Each aircraft boom comes off at a seam, where a round cable socket has to face the crew. Your part holds that socket in the mouth of a metal sleeve.

The sleeve's bore is 95.5 mm and is free for 50 mm inward. The socket sits on the bore's axis. Its body is 30 mm in diameter and passes through from outside; its flange of 35 mm stands on the plane of the sleeve's mouth. Behind it the leads need room to bend, and an assembler must be able to see and reach them from the front. Someone pulling at the plug may load the socket with 100 N along the axis. Vibration is constant. There are four in an aircraft, so 240 a year, and each gram sits far out on the wing.

A full disc would hold the socket but hide the leads. A bar across the bore leaves a wide gap on each side for eyes and fingers, and weighs less.

It is 42 mm wide: the 30.25 mm hole plus about 6 mm of rim on both sides, which also backs the socket's flange. The ends are arcs of 47.6 mm radius, so they follow the bore with 0.15 mm for glue and centre the socket by themselves.

A pull of 100 N puts 50 N on each end. At the hole's edge, about 33 mm in, that bends the full width with 1.6 N m: 1,630 / (42 x 36 / 6) = 6.5 MPa in a 6 mm sheet. Birch plywood bears that easily.

Beside the hole only two rims of 5.9 mm are left, and the glue on the plastic socket can't be counted on to bridge the gap. The pull enters all round the hole, so the lever to its middle is about 38 mm: 50 x 38 = 1,900 N mm. In a 4 mm sheet that makes 1,900 / (11.75 x 16 / 6) = 61 MPa, and three-ply birch breaks at about 65 MPa along its grain, which leaves next to no reserve. So the bar is of 6 mm birch plywood, with the face grain along the bar: 1,900 / (11.75 x 36 / 6) = 27 MPa against about 50, for some 4 g more. Across the grain the same sheet breaks at about 29 MPa, so every bar must be cut lengthwise to the face grain.

Plywood also bonds to both metal and plastic and can't short a contact. A laser cuts many bars from one sheet.

The model, in FreeCAD:

```python
"""Boom bar, about the middle of its thickness; z points out of the sleeve, whose mouth lies at z = PLY / 2."""

import math
import FreeCAD as App
import Part
from FreeCAD import Vector

BOND = 0.15  # glue line
GLUED_BORE = 0.25  # added to a tube's diameter for the hole it is bonded in
PLY = 6  # birch, with its face grain along x
BOOM_CONNECTOR = (30, 24, 30)
BAR_RIM = 6  # of the bar that holds a socket in a sleeve

spigot = 95.5
connector = BOOM_CONNECTOR

radius = spigot / 2 - BOND
y = connector[0] / 2 + BAR_RIM
x = math.sqrt(radius**2 - y**2)
z = -PLY / 2

outline = Part.Wire([
    Part.LineSegment(Vector(-x, -y, z), Vector(x, -y, z)).toShape(),
    Part.Arc(Vector(x, -y, z), Vector(radius, 0, z), Vector(x, y, z)).toShape(),
    Part.LineSegment(Vector(x, y, z), Vector(-x, y, z)).toShape(),
    Part.Arc(Vector(-x, y, z), Vector(-radius, 0, z), Vector(-x, -y, z)).toShape(),
])
bar = Part.Face(outline).extrude(Vector(0, 0, PLY))
bore = Part.makeCylinder((connector[0] + GLUED_BORE) / 2, PLY + 2, Vector(0, 0, z - 1))

result = bar.cut(bore)
Part.show(result)
```
